A servo turns the wrist of an animatronic hand through a pinion. I need the piece that joins the two shafts, which are in line.

Measure from the shoulder on which the servo's load sits. The servo's spline has 25 teeth, 5.9 mm over the tips and 5.3 at the roots, and is 4 mm long. An M3 button-head screw with a 0.5 mm washer goes into its end, and its head is 1.65 high. The pinion's stem is 8 mm in diameter. It ends 6.7 mm above the shoulder and has a 2.5 mm cross hole at 10.2 mm. The bulkhead's underside is 18 mm above the shoulder.

The servo stalls at 3.5 N m in either direction. It must come apart for service.

Both ends must carry 3.5 N m without slip, so neither relies on clamping. The lower end has a broached 25-tooth bore, 4.2 mm long, just over the spline's 4 mm, so the screw's washer clamps the coupling and not the shaft's end. The upper end has an 8 mm bore for the stem and a cross hole for a 2.5 mm pin.

On the stem's 8 mm the pin sees 3.5 / 0.008 = 438 N at each side, or 89 MPa in shear. With 14 mm outside, the wall is 3 mm, and the pin presses on it with at most 58 MPa. That suits 7075-T6.

The screw's head and washer reach 6.35 mm, which leaves 0.35 mm under the stem.

It is turned from bar to 13.7 mm long. The stem's bore is wider than the spline, so the broach can run out into it.

The model, in build123d:

```python
"""Coupling."""

from functools import cache
from math import cos, radians, sin
from types import SimpleNamespace
from build123d import *

ANCHOR_D = 2.5
MODULE = 1
PINION_TEETH = 12
WHEEL_TEETH = 39
PINION_TURN = 34
STEM_D = 8
STEM_PIN_Z = 223.5
BULKHEAD_Z = (231.5, 239, 247)
ROLL_SERVO_TURN, STANDOFF_L, COUPLING_D, COUPLING_H = 172, 35, 14, 13.7
DRUM_H = 4.2
SERVO = SimpleNamespace(length=44, width=22, up=10, down=30, axis=11, ears=57, holes=50, hole=3.4, seat=11.8)
EAR_T = 2.5
SPLINE_TEETH = 25
SPLINE_D = 5.9
SPLINE_ROOT = 5.3
SPLINE_PLAY = 0.01
LEAD_IN = 0.3
PIN_LEAD_IN = 0.2
UP = (Align.CENTER, Align.CENTER, Align.MIN)


def around(radius, angle):
    return radius * cos(radians(angle)), radius * sin(radians(angle))


def aim(at, way):
    """The place of a screw, pin or hole: its origin, and the way that its head looks."""
    return Plane(origin=at, z_dir=way).location


def lead_in_hole(d, depth=None):
    """A seat whose mouth is chamfered."""
    CounterSinkHole(d / 2, d / 2 + LEAD_IN, depth, counter_sink_angle=90)


def pin_hole(d, depth=None):
    """A reamed hole with a lead-in for its pin."""
    CounterSinkHole(d / 2, d / 2 + PIN_LEAD_IN, depth, counter_sink_angle=90)


def spline_corners(play=0):
    return [around((SPLINE_ROOT if k % 2 else SPLINE_D) / 2 + play, 180 * k / SPLINE_TEETH) for k in range(2 * SPLINE_TEETH)]


PINION_AT = around(MODULE * (PINION_TEETH + WHEEL_TEETH) / 2, -90 - PINION_TURN)
PINION = Pos(*PINION_AT, 0) * Rot(0, 0, -90 - PINION_TURN + 180 / PINION_TEETH)
ROLL_SERVO = Pos(*PINION_AT, BULKHEAD_Z[1] - STANDOFF_L - EAR_T) * Rot(0, 0, ROLL_SERVO_TURN)
COUPLING = PINION * Pos(0, 0, ROLL_SERVO.position.Z + SERVO.seat)
CROSS_PIN = aim((0, 0, STEM_PIN_Z - COUPLING.position.Z), (1, 0, 0))  # in the coupling


@cache
def make_coupling():
    # Joins the roll servo's spline to the pinion's stem
    with BuildPart() as coupling:
        Cylinder(COUPLING_D / 2, COUPLING_H, align=UP)
        chamfer(coupling.edges().filter_by(GeomType.CIRCLE).sort_by(Axis.Z)[-1], LEAD_IN)
        with BuildSketch():
            Polygon(*spline_corners(SPLINE_PLAY), align=None)
        extrude(amount=DRUM_H, mode=Mode.SUBTRACT)
        with Locations((0, 0, COUPLING_H)):
            lead_in_hole(STEM_D, COUPLING_H - DRUM_H)
        with Locations(CROSS_PIN * Pos(0, 0, COUPLING_D / 2)):
            pin_hole(ANCHOR_D)
    return coupling.part


result = make_coupling()
```
